- Frame-side plate of a front derailleur's cage. It pushes the chain onto the large ring and carries the cage on two pivots.
- Datum: middle of the lower pivot axis; x rearward, y outboard, z up.
- Lower link: end faces at x ±13.55.
- Upper link: parallel axis at y 17.5, z 22.3. Its eye fills x −4.5 to 9.5, and the cage slides 1.4 mm rearward past it.
- Pins: 3.95 mm, with a 3 mm front end.
- Outer plate: chain side at y 19.5 (nose), 21.5 (middle) and 23 (behind x 25); the chain needs about 12 mm. Three flush 3 mm rivets: one at the nose (x −30.2, z 1.5) and two upright ones at y 14.5, x −0.8 and 5.4. The upright ones hold its top tab, which fills x −4.9 to 9.5 and folds in over this plate.
- Plastic tail: begins at x 46.2, z −42.3 and runs about 20° downward; the joint is square to a line 49° below rearward.
- Spring leg: about 100 N at x 6, y 6.3, z −10.
- Loads: 60 N of chain; in overload about 310 N through the pivots, with twist.
- Wet, gritty; 60,000 a year.

Chain wear and the twisting overload both point to hard steel. I use C45, 1.2 mm thick, formed soft, then hardened through and nickel plated. One piece carries all four ears, so no joint lies between the pivots.

The front lower ear is lanced out of the plate, which leaves a window. The rear one rises from the pressed rim. That rim also stiffens the long edge and reaches in to y 4.3. At the top a neck 13.8 mm wide folds into a bridge with the two upper ears, 17.6 mm apart inside, so the 14 mm eye can slide. Folds have a 1.8 mm inside radius, and the neck flares at 2.2 mm into the ears, because the overload peaks there.

Front holes are 3.1 mm and rear ones 4 mm, to suit the stepped pins. They are sized in line after hardening.

The chain side lies at y 7.5 near the nose and 8.4 on the pad, which keeps 12 mm or more for the chain. A pierced tongue anchors the tail. A coined line shows the fitting height.

The model, in FreeCAD:

```python
"""Inner plate."""

import math

import FreeCAD as App
import Part
from FreeCAD import Vector

SPAN_Y, SPAN_Z = 17.5, 22.5  # from the inner to the outer pins
SKEW = 7
STEEL, ALLOY, FOLD_R = 1.2, 2, 1.8  # inner and outer plate, and the radius inside the steel's folds; other bends have one thickness
FOLD_OUT = FOLD_R + STEEL
PLATE_Y, RIM_Y, BULGE = 6.3, 4.3, 0.9  # frame side of the inner plate, edge of its rim, depth of its chain pad
OUTER_Y = (19.5, 21.5, 23)  # chain side of the outer plate at nose, middle and rear: clears a 5.5 mm chain in crossed gears
EAR_R, EAR_X, TOP_EARS, BRIDGE_Z = 4.5, 14.8, (-7.7, 12.3), 12.5  # outer faces of the ears, underside of the bridge
EAR_HOLES = (3.1, 4)
EAR_ROOT, EAR_END, BRIDGE_END = 11.5, OUTER_Y[1] - 0.3, OUTER_Y[1] - ALLOY - 0.2  # edges of the upper ears and of the bridge
NECK, NECK_Z, NECK_R = (TOP_EARS[0] + FOLD_OUT + 0.1, TOP_EARS[1] - FOLD_OUT - 0.1), BRIDGE_Z - FOLD_R, 2.2  # it flares into the upper ears
RIM = [(-41, 18), (-32.9, -19.2, 12), (11, -22.9, 115), (59, -60), (66, -49), (EAR_X, -13.4, 12), (EAR_X, 18)]
INNER_TOP = [(30, 7.4), (NECK[1], 7.4, 3), (NECK[1], NECK_Z), (NECK[0], NECK_Z), (NECK[0], 10, 0.6), (-15, 10.4, 10), (-27, 6.7, 20), (-35, 2.4, 2), (-50, 2.4)]
LANCE = [(-17.6, EAR_R, 0.6), (-17.6, 6, 0.9), (1.5, 6, 6), (1.5, -7.2, 6), (-17.6, -7.2, 0.7), (-17.6, -EAR_R, 0.7)]  # window of the front ear
EAR_RISE = [(RIM_Y, -11, 4), (2, -EAR_R, 2), (0, -EAR_R), (0, EAR_R), (2.5, EAR_R, 3), (4.8, 10.5)]  # (y, z): the rim rises into the rear ear and runs on to the neck
PAD_X, PAD_Z = (-10, 10), (-10, -13.2)  # the ramps to the chain pad
HEIGHT_LINE, LINE_Z, LINE_DEEP = (-29, -20), -11, 0.15  # coined; set on the large ring's tooth tips, it lets the outer plate pass 1 to 2 mm over them
JOINT, JOINT_LEAN, JOGGLE = (46.2, -42.3), -49, 2.2  # where the tail begins
TONGUE_Y = (RIM_Y + PLATE_Y + BULGE) / 2
TONGUE_EDGE, KEY_AT, KEY_D = [(0, -3.2, 0.6), (8.5, 0.5, 2), (8.5, 6.9, 2), (0, 3.2, 0.6)], (4.3, 1.9), 2.2  # inside the tail
NOSE = (-30.2, 1.5)
TAB_X = (-4.9, 9.5)
RIVET_HOLE = 3.1
RIVET_HEAD = 4.5
BRIDGE_RIVETS = [(-0.8, 14.5), (5.4, 14.5)]  # (x, y)
TONGUE = App.Placement(Vector(JOINT[0], 0, JOINT[1]), App.Rotation(Vector(0, 1, 0), -JOINT_LEAN))
RIVETS = [
    (Vector(NOSE[0], PLATE_Y + STEEL, NOSE[1]), Vector(0, -1, 0)),
    *[(Vector(x, y, BRIDGE_Z), Vector(0, 0, 1)) for x, y in BRIDGE_RIVETS],
]  # their heads
TOP_PIN_Z = SPAN_Z * math.cos(math.radians(SKEW))
EARS = [((-EAR_X, EAR_X), 0, 0), (TOP_EARS, SPAN_Y, TOP_PIN_Z)]
FAR = 120


def spot(plane, u, v, w):
    """The point (u, v) of a plane, at w on the remaining axis."""
    return {"XY": Vector(u, v, w), "XZ": Vector(u, w, v), "YZ": Vector(w, u, v)}[plane]


def profile(plane, corners, offset=0):
    """A flat face with corners (u, v) or (u, v, radius)."""
    points = [spot(plane, c[0], c[1], offset) for c in corners]
    bends = []
    for i, point in enumerate(points):
        radius = sum(corners[i][2:])
        back = (points[i - 1] - point).normalize()
        ahead = (points[(i + 1) % len(points)] - point).normalize()
        half = back.getAngle(ahead) / 2
        reach = radius / math.tan(half)
        middle = point
        if radius:
            middle = point + (back + ahead).normalize() * (radius / math.sin(half) - radius)
        bends.append((radius, point + back * reach, middle, point + ahead * reach))
    edges = []
    for i, (radius, start, middle, end) in enumerate(bends):
        pen = bends[i - 1][3]
        if (start - pen).Length > 1e-6:  # neighbouring arcs may meet
            edges.append(Part.makeLine(pen, start))
        if radius:
            edges.append(Part.Arc(start, middle, end).toShape())
    return Part.Face(Part.Wire(edges))


def prism(plane, corners, start, end):
    """The prism over an outline, between two positions on the remaining axis."""
    return profile(plane, corners, start).extrude(spot(plane, 0, 0, end - start))


def through(plane, corners):
    """The prism over an outline, far to both sides of its plane."""
    return prism(plane, corners, -FAR, FAR)


def room(x=(-FAR, FAR), y=(-FAR, FAR), z=(-FAR, FAR)):
    """The box between these limits."""
    return Part.makeBox(x[1] - x[0], y[1] - y[0], z[1] - z[0], Vector(x[0], y[0], z[0]))


def on(place, corners):
    """Corners (x, z) of a leaning feature, as corners of its piece."""
    points = [place.multVec(Vector(c[0], 0, c[1])) for c in corners]
    return [(p.x, p.z, *c[2:]) for p, c in zip(points, corners)]


def bent(corner, du, dv, t, r):
    """Section of a bent strip: its outer corner, the legs' signed lengths, thickness and inside radius."""
    (u, v), tu, tv = corner, t * du / abs(du), t * dv / abs(dv)
    return [(u + du, v), (u, v, r + t), (u, v + dv), (u + tu, v + dv), (u + tu, v + tv, r), (u + du, v + tv)]


def tray(skin):
    """The solid within the inner plate's chain side (skin 0) or within its frame side (skin STEEL), before trimming."""
    flat, pad, tongue = PLATE_Y + STEEL - skin, PLATE_Y + STEEL + BULGE - skin, TONGUE_Y + STEEL - skin
    outline = profile("XZ", RIM, -2 * EAR_R)
    if skin:
        outline = outline.makeOffset2D(-skin)
    ramp = [(flat, FAR), (flat, PAD_Z[0], 4), (pad, PAD_Z[1], 4), (pad, -FAR), (20, -FAR), (20, FAR)]
    form = outline.extrude(Vector(0, pad + 2 * EAR_R, 0))
    form = form.cut(through("XY", [(-FAR, flat), (PAD_X[0], flat), (PAD_X[1], pad), (-FAR, 20)])).removeSplitter()
    form = form.cut(through("YZ", ramp)).removeSplitter()
    walls = [f for f in form.Faces if f.BoundBox.YMin < 0 < f.BoundBox.YMax]
    walls = sorted(walls, key=lambda f: f.CenterOfMass.z)[1:-1]
    form = form.makeFillet(2 * STEEL - skin, [e for f in walls for e in f.Edges if e.BoundBox.YMin > 0])
    joggle = prism("XY", [(-JOGGLE, pad), (0, tongue), (40, tongue), (40, pad + 1)], -20, 20)
    joggle.Placement = TONGUE * App.Placement(Vector(-skin / 3, 0, 0), App.Rotation())
    form = form.cut(joggle)
    if not skin:
        line = [(flat, LINE_Z - 2 * LINE_DEEP), (flat - LINE_DEEP, LINE_Z), (flat, LINE_Z + 2 * LINE_DEEP)]
        form = form.cut(prism("YZ", line, *HEIGHT_LINE))
    return form


INNER_EDGE = [*INNER_TOP, (-50, -55), *on(TONGUE, [(0, -12), *TONGUE_EDGE, (0, 12)])]
LANCED = [*LANCE, (STEEL - EAR_X, -EAR_R), (STEEL - EAR_X, EAR_R)]
EAR_FOOT, EAR_TOP = BRIDGE_Z + FOLD_OUT, TOP_PIN_Z + EAR_R
UPPER_EAR = [(EAR_ROOT - 0.5, EAR_FOOT), (SPAN_Y - EAR_R + 0.7, EAR_TOP, EAR_R), (EAR_END, EAR_TOP, EAR_END - SPAN_Y)]  # (y, z)
BRIDGE = [corner for x, tab, way in zip(NECK, TAB_X, (-1, 1)) for corner in [  # (x, y): neck, roots of the upper ears, and room for the tab's bend
    (x, 0), (x, EAR_ROOT, NECK_R), (x + way * 20, EAR_ROOT), (x + way * 20, EAR_END), *[(tab + way * 0.3, y, 0.8) for y in (EAR_END, BRIDGE_END)]][::-way]]

# for the inner link
ear_round = Part.Arc(Vector(0, 0, -EAR_R), Vector(0, -EAR_R, 0), Vector(0, 0, EAR_R)).toShape()
ear_sides = Part.makePolygon([Vector(0, 0, EAR_R), Vector(0, 20, EAR_R), Vector(0, 20, -EAR_R), Vector(0, 0, -EAR_R)])
front_ear = through("XY", bent((STEEL - EAR_X, PLATE_Y + STEEL), -FOLD_OUT - 0.2, -15, STEEL, FOLD_R)).common(
    Part.Face(Part.Wire([ear_round, *ear_sides.Edges])).extrude(Vector(-FAR, 0, 0))
)

# with the ears for the outer link, whose eye floats between them as the cage yaws
front, rear = [
    prism("XZ", bent((x, BRIDGE_Z), du, 16, STEEL, FOLD_R), PLATE_Y + FOLD_OUT, FAR)
    for x, du in zip(TOP_EARS, (12, -12))
]
bridge = (
    front.fuse(rear)
    .removeSplitter()
    .common(through("YZ", [(0, 0), (0, EAR_FOOT), *UPPER_EAR, (EAR_END, 0)]))
    .fuse(through("YZ", bent((PLATE_Y, BRIDGE_Z + STEEL), FOLD_OUT + 0.1, -FOLD_OUT - 1, STEEL, FOLD_R)))
    .removeSplitter()
    .common(prism("XY", BRIDGE, 0, FAR))
)

# rear ear
ear_disc = Part.Face(Part.Wire(Part.makeCircle(EAR_R, Vector(0, 0, 0), Vector(1, 0, 0))))
ear_rise = profile("YZ", [(-20, -FAR), (RIM_Y, -FAR), *EAR_RISE, (-20, 20)]).cut(ear_disc)

plate = (
    tray(0)
    .cut(tray(STEEL))
    .common(through("XZ", INNER_EDGE))
    .cut(prism("XZ", LANCED, 0, FAR))
    .cut(room(x=(-EAR_X - FOLD_R, -10), z=(-EAR_R, EAR_R)))
    .cut(room(x=(-FAR, 0), y=(-FAR, RIM_Y)))
    .cut(ear_rise.extrude(Vector(FAR, 0, 0)))
    .fuse(front_ear)
    .fuse(bridge)
    .removeSplitter()
)
for faces, y, z in EARS:
    for x, d in zip(faces, EAR_HOLES):
        plate = plate.cut(Part.makeCylinder(d / 2, 4, Vector(x - 2, y, z), Vector(1, 0, 0)))
for head, way in RIVETS:
    plate = plate.cut(Part.makeCylinder(RIVET_HOLE / 2, 2, head, way))
    plate = plate.cut(Part.makeCone(RIVET_HEAD / 2, 0, RIVET_HEAD / 2, head, way))
for x, z in on(TONGUE, [KEY_AT]):
    plate = plate.cut(Part.makeCylinder(KEY_D / 2, 2 * FAR, Vector(x, -FAR, z), Vector(0, 1, 0)))

result = plate
Part.show(result)
```
